This part drives the main brush of a robot vacuum cleaner from a toothed belt. The owner pulls the brush out to clean it and pushes it back without looking. Distances are from the brush-side face of a ball bearing, positive away from the brush.

- Bearing: 12 × 18 × 4 mm, from 0 to 4 mm.
- Belt: GT2, 2 mm pitch, 6 mm wide, from 5.6 to 11.6 mm. The driving pulley has 12 teeth and turns at 2,380 rpm; the brush needs 1,100 rpm.
- Cover at 12.5 mm, with a bush behind it, 3.04 mm bore and 4 mm long. A knurled steel pin, 3 × 12 mm, is available.
- The brush ends in a 6.4 mm square peg with corners rounded to 0.9 mm, whose tip stands at 0.5 mm.
- Peak torque 0.15 N m, with some end thrust from the brush. 20,000 a year.

Pulley, bearing journal and socket share one axis, so I make them one acetal moulding. The speeds call for 12 × 2,380 / 1,100 = 26 teeth, 16 mm across.

The journal is 12.04 mm, a light press in the bearing, and a shoulder rests only on the inner ring. A flange 18.2 mm across keeps the belt off the bearing; the cover guards its other side. The steel pin is pressed into the far end and runs in the cover's bush, so the belt pulls between two supports.

The socket is 6.6 mm square at its mouth and 4.7 mm deep, with a flared entry that finds the peg. The wall at its corners is about 1.5 mm. The peg's corners press on the socket's flats about 2.2 mm from their middles, so at 0.15 N m each carries 0.15 / (4 × 0.0022), some 17 N.

Its floor lies 0.2 mm beyond the peg's tip and takes the brush's thrust. A ring-shaped hollow round the pin's seat keeps the toothed part from sinking.

The part in build123d (millimetres):

```python
"""Roller pulley. z points away from the brush, and the bearing's brush-side face lies at z = 1."""

import math
from build123d import *

DRAFT = 0.6
LEAD_IN = 0.4
CORE_ENDS = (-76.5, 78.5)
GEARBOX_Y = -86
PULLEY_BEARING, BEARING_Z, ROLLER_PLAY = (12, 18, 4), 1, 0.2  # 6701-2RS
BELT_PITCH = 2
LARGE_PULLEY = 26
BELT_LAND = 0.254


def polar(r, angle, about=(0, 0)):
    return about[0] + r * math.cos(math.radians(angle)), about[1] + r * math.sin(math.radians(angle))


def outline(*corners):
    """A face through corners (x, y); a third number rounds that corner."""
    face = Face(Wire.make_polygon([(c[0], c[1], 0) for c in corners]))
    for x, y, radius in (c for c in corners if len(c) > 2 and c[2]):
        face = face.fillet_2d(radius, [min(face.vertices(), key=lambda v: math.dist((v.X, v.Y), (x, y)))])
    return face if face.normal_at().Z > 0 else -face


def rect(x0, x1, y0, y1, r=0):
    return outline((x0, y0, r), (x1, y0, r), (x1, y1, r), (x0, y1, r))


def pad(face, z0, z1, draft=DRAFT):
    """The face at z0, extruded to z1 and narrowing on the way (widening, if draft is negative)."""
    solid = Solid.extrude(Pos(0, 0, z0) * face.faces()[0], (0, 0, z1 - z0))
    if not draft:
        return solid
    return solid.draft([f for f in solid.faces() if abs(f.normal_at().Z) < 0.5], Plane((0, 0, z0), z_dir=(0, 0, z1 - z0)), draft)


def turned(*profile, arc=(0, 360)):
    """The profile (r, z), revolved about z."""
    return Solid.revolve(Rot(0, 0, arc[0]) * (Plane.XZ * outline(*profile)), arc[1] - arc[0], Axis.Z)


def cut(*shapes):
    add(list(shapes), mode=Mode.SUBTRACT)


def seat(at, d, mouth, floor, draft=0):
    """A bore that is d across, with a lead-in at its mouth."""
    way = math.copysign(1, floor - mouth)
    taper = abs(floor - mouth) * math.tan(math.radians(draft))
    return Pos(*at) * turned((0, mouth), (d / 2 + taper + LEAD_IN * 0.7, mouth), (d / 2 + taper, mouth + way * LEAD_IN), (d / 2, floor), (0, floor))


def pulley_r(count):
    return count * BELT_PITCH / (2 * math.pi)


def pulley_face(count):
    """A GT2 pulley with a groove at +x."""
    r, edges = pulley_r(count) - BELT_LAND, []
    half = math.degrees(0.72 / r)
    for a in (360 * k / count for k in range(count)):
        edges.append(Edge.make_three_point_arc(polar(r, a - half), polar(r - 0.76, a), polar(r, a + half)))
        edges.append(Edge.make_three_point_arc(polar(r, a + half), polar(r, a + 180 / count), polar(r, a + 360 / count - half)))
    return Face(Wire(edges))


BEARING_TOP = BEARING_Z + PULLEY_BEARING[2]
SQUARE_END = CORE_ENDS[1] + 9

r, flange, floor = PULLEY_BEARING[0] / 2, BEARING_TOP + 0.3, SQUARE_END + GEARBOX_Y + ROLLER_PLAY
with BuildPart() as pulley:
    add(turned((0, -3), (r - 0.6, -3), (r - 0.15, -2.4), (r, BEARING_Z), (r + 0.02, BEARING_Z + 0.1), (r + 0.02, BEARING_TOP), (r + 0.8, BEARING_TOP), (r + 0.8, flange), (9.1, flange), (9.1, flange + 1), (0, flange + 1)))
    add(pad(pulley_face(LARGE_PULLEY), flange + 1, 13.3, 0))
    # The floor of the square socket takes the brush's end thrust
    cut(pad(rect(-3.3, 3.3, -3.3, 3.3, 0.8), -3, floor), pad(rect(-3.7, 3.7, -3.7, 3.7, 1.4), -3, -2.3, 35))
    cut(seat((0, 0), 2.95, 13.3, 5.5), turned((3.1, 13.3), (5.8, 13.3), (5.7, 7.5), (3.2, 7.5)))

result = pulley.part
```
